A drone's rotor has two folding blades, each on its own 8 mm shoulder bolt standing up from the hub. At 2,400 rpm each blade pulls outward with 5.2 kN, and the bolts would bend if only the hub held them. We need a piece that joins their upper ends.

Take the hub's upper face as z = 0 and the shaft as the centre. The bolts stand at x = ±45. Blade and washers reach up to z = 15.5, and the undersides of the 13 mm bolt heads are at z = 20.2. The blades turn freely underneath and must not be pinched. Half of each blade's pull comes to this piece.

It spins in rain and chemicals and sees the full load on every flight. Weight and balance count. 8,000 a year.

The two pulls are equal and opposite, so the piece is a simple tie: 2.6 kN in tension, and nothing reaches the shaft.

There are 4.7 mm between the washers and the bolt heads. I use 4.5 mm, which leaves the blades 0.2 mm of freedom. The bar is 24 mm wide with round ends. Outside a 15 mm middle band it is only 3 mm thick: the band supports the 13 mm bolt heads, and the thinner edges save weight.

The weakest section is at the holes: 16 × 3 + 7 × 1.5 = 58 mm², so 45 MPa. That is low for 7075-T6, as it should be for a load that comes back on every flight.

It is milled from plate. The holes are 8.03 mm, a close fit on the bolts, so both blades pull at the same radius. They are masked when the bar is anodised.

CAD program (FreeCAD, mm):

```python
"""Hub bar. Ties the heads of both blade bolts together, so that the blades' pulls cancel.

z = 0 is the bar's underside, 15.7 mm above the hub's upper face when the bar lies against the bolt heads."""

import FreeCAD as App
import Part
from FreeCAD import Vector

Z = Vector(0, 0, 1)
BOTH = (1, -1)
PIVOT = 45
PIVOT_D = 8
TIE_T = 4.5
PIVOT_HOLE = PIVOT_D + 0.03


def drill(shape, holes):
    """Holes (at, way, diameter, depth[, "tap" or "ream"[, "blind"]])."""
    return shape.cut([Part.makeCylinder(d / 2, depth, at, way) for at, way, d, depth, *_ in holes])


def slot(length, width, height):
    """Upright slot on z = 0, length between the centres of its round ends."""
    x, r = length / 2, width / 2
    wire = Part.Wire([
        Part.LineSegment(Vector(-x, -r, 0), Vector(x, -r, 0)).toShape(),
        Part.Arc(Vector(x, -r, 0), Vector(x + r, 0, 0), Vector(x, r, 0)).toShape(),
        Part.LineSegment(Vector(x, r, 0), Vector(-x, r, 0)).toShape(),
        Part.Arc(Vector(-x, r, 0), Vector(-x - r, 0, 0), Vector(-x, -r, 0)).toShape(),
    ])
    return Part.Face(wire).extrude(Vector(0, 0, height))


TIE_W, TIE_RIB, TIE_STEP = 24, 15, 1.5

part = slot(2 * PIVOT, TIE_W, TIE_T - TIE_STEP)
part = part.fuse(slot(2 * PIVOT, TIE_RIB, TIE_T)).removeSplitter()
part = drill(part, [(Vector(s * PIVOT, 0, 0), Z, PIVOT_HOLE, TIE_T) for s in BOTH])

result = part
Part.show(result)
```
